- Holds a float valve and a level switch over a cooler's water tank.
- Datum: midway between two 4.2 mm tapping screws, 54 apart, in the flat top of a plastic pier. The pier ends 36 from the datum towards the valve, and 43 from it along the screw line towards the switch.
- Float valve: G1/2 shank, horizontal, square to the screw line and 40 above the pier. Its flange seats 35 from the datum. The shank has two upright flats, 18.5 apart, and must stay within 2° of plumb. A 30 mm back nut needs a spanner, at about 10 N·m.
- A 130 g solenoid hangs on the shank's other end.
- Level switch: M10, hanging 72 from the datum along the screw line.
- Splashed with salty water. 4,000 a year.

An L of 2 mm stainless 304 covers all of this with one laser-cut blank and one bend, and needs no coating against salt.

The upright is 80 mm wide and 60 high. Its hole is 21.5 mm with two flats 18.8 apart. The 0.3 mm of play lets the shank turn by less than 2°, so the float hangs plumb while its nut is tightened. The valve's axis is 38 mm above the foot, and the nut's corners reach 17 mm, which leaves about 20 mm for the spanner.

Tightening at 10 N·m tries to rock the foot. With screws 54 mm apart, that pulls on one of them with at most 185 N.

The foot is 70 mm long, and a tail 32 mm wide runs 48 mm out from its side. It carries the switch about 29 mm beyond the pier's edge, where it can hang into the water.

The model, in FreeCAD:

```python
"""Valve bracket. A back nut clamps the float valve to its upright; the level switch hangs from the tail of its foot.
The origin lies under the upright's face on the valve's side; the datum, midway between the screws, is at (35, 0, 0)."""

import math

import FreeCAD as App
import Part
from FreeCAD import Vector

BRACKET_L = 70
BRACKET_H = 60
BRACKET_W = 80
BRACKET_T = 2
VALVE_H = 40
TAIL_L, TAIL_W = 48, 32  # of the valve bracket's foot
BRACKET_SCREWS, LEVEL_AT = [(BRACKET_L / 2, way * 27) for way in (-1, 1)], (BRACKET_L / 2, -72)
VALVE_HOLE, BRACKET_HOLES = 21.5, [(at, 5) for at in BRACKET_SCREWS] + [(LEVEL_AT, 10.5)]
SHANK_FLATS, FLATS_PLAY = 18.5, 0.3  # two flats on the float valve's shank and in its hole keep the float plumb


def valve_hole():
    width = SHANK_FLATS + FLATS_PLAY
    bore = Part.makeCylinder(VALVE_HOLE / 2, BRACKET_T, Vector(0, 0, VALVE_H), Vector(1, 0, 0))
    flats = Part.makeBox(BRACKET_T, width, 2 * VALVE_HOLE, Vector(0, -width / 2, VALVE_H - VALVE_HOLE))
    return bore.common(flats)


def point(x, z):
    return Vector(x, -BRACKET_W / 2, z)


def bend(radius):
    centre = 2 * BRACKET_T
    middle = centre - radius * math.sqrt(0.5)
    return Part.Arc(
        point(centre - radius, centre), point(middle, middle), point(centre, centre - radius)
    ).toShape()


upright = Part.makePolygon([
    point(BRACKET_T, 2 * BRACKET_T),
    point(BRACKET_T, BRACKET_H),
    point(0, BRACKET_H),
    point(0, 2 * BRACKET_T),
])
foot = Part.makePolygon([
    point(2 * BRACKET_T, 0),
    point(BRACKET_L, 0),
    point(BRACKET_L, BRACKET_T),
    point(2 * BRACKET_T, BRACKET_T),
])
profile = Part.Wire(upright.Edges + [bend(2 * BRACKET_T)] + foot.Edges + [bend(BRACKET_T)])
bracket = Part.Face(profile).extrude(Vector(0, BRACKET_W, 0))
tail = Part.makeBox(
    TAIL_W, TAIL_L, BRACKET_T, Vector(LEVEL_AT[0] - TAIL_W / 2, -BRACKET_W / 2 - TAIL_L, 0)
)
bracket = bracket.fuse(tail).removeSplitter()
bracket = bracket.cut(valve_hole())
for at, d in BRACKET_HOLES:
    bracket = bracket.cut(Part.makeCylinder(d / 2, BRACKET_T, Vector(*at, 0)))

result = bracket
Part.show(result)
```
